The fixed end of a tackle's rope is tied to the lower end of the pulley block, and this part is what it is tied to. The rope is 10 to 12 mm fibre rope, pulling straight down with up to 490 N; no permanent set at 980 N.

Work from the centre of the lower tie bolt, an M6 with a plain shank. The part goes in the middle bay, between two plates 18 mm apart that end 6 mm below the bolt. A tube of 11.1 mm diameter, cut to whatever length you leave, fills the rest of the bay on the bolt, and the bolt clamps everything together. The middle sheave's rim passes 12 mm above the bolt. Stay within 40 mm below it. Edges must not cut the rope, wet or dry. One per block, 10,000 a year.

A rope wants a smooth, wide bed, so the part is a U of S355 strip, 13 mm wide and 1.52 mm thick, with its legs flat against the plates. Inside it measures 15 mm across. It reaches 26 mm below the bolt, which leaves 18.9 mm between tube and bend, so a 12 mm rope passes.

The legs are lightly loaded: 980 / (2 × (13 − 6.4) × 1.52) = 49 MPa beside the bolt holes. Bending in the U governs. I estimate 250 MPa with a rope bedded in it, against a yield of 355, still to be tested. A thin hard pin instead of rope would bring about 420 MPa and bend it, so it is for rope only.

The legs end 7 mm above the bolt, 5 mm short of the sheave's rim. The blank is pierced, cropped and formed round a mandrel, then tumbled to take the sharp edges off.

The model, in OpenSCAD:

```openscad
// Becket. A U of strip; the bolt's axis is y.

$fn = 96;

BAY = 18;
BECKET_T = 1.52;
BOLT_HOLE = 6.4;
BECKET_W = 13;
BECKET_UP = 7;
BECKET_DROP = 26;
BECKET_CORNER = 2;
BECKET_SPACER = BAY - 2 * BECKET_T; // clamps the becket's legs to the middle plates

bend_z = BAY / 2 - BECKET_DROP; // centre of the bend
eps = 0.01;

// A slot with a round bottom, open at the top.
module u_outline(width, top) {
    translate([0, bend_z]) circle(d = width);
    translate([-width / 2, bend_z]) square([width, top - bend_z]);
}

// The bent strip, seen along x.
module side_profile() {
    difference() {
        u_outline(BAY, BECKET_UP + eps);
        u_outline(BECKET_SPACER, BECKET_UP + 2 * eps);
    }
}

// The strip's width, rounded ends and bolt hole, seen along y.
module front_profile() {
    difference() {
        hull() {
            for (side = [-1, 1])
                translate([side * (BECKET_W / 2 - BECKET_CORNER), BECKET_UP - BECKET_CORNER])
                    circle(r = BECKET_CORNER);
            translate([-BECKET_W / 2, -BECKET_DROP - eps])
                square([BECKET_W, eps]);
        }
        circle(d = BOLT_HOLE);
    }
}

module becket() {
    intersection() {
        rotate([90, 0, 90])
            linear_extrude(height = BECKET_W + 2 * eps, center = true)
                side_profile();
        rotate([90, 0, 0])
            linear_extrude(height = BAY + 2 * eps, center = true)
                front_profile();
    }
}

becket();
```
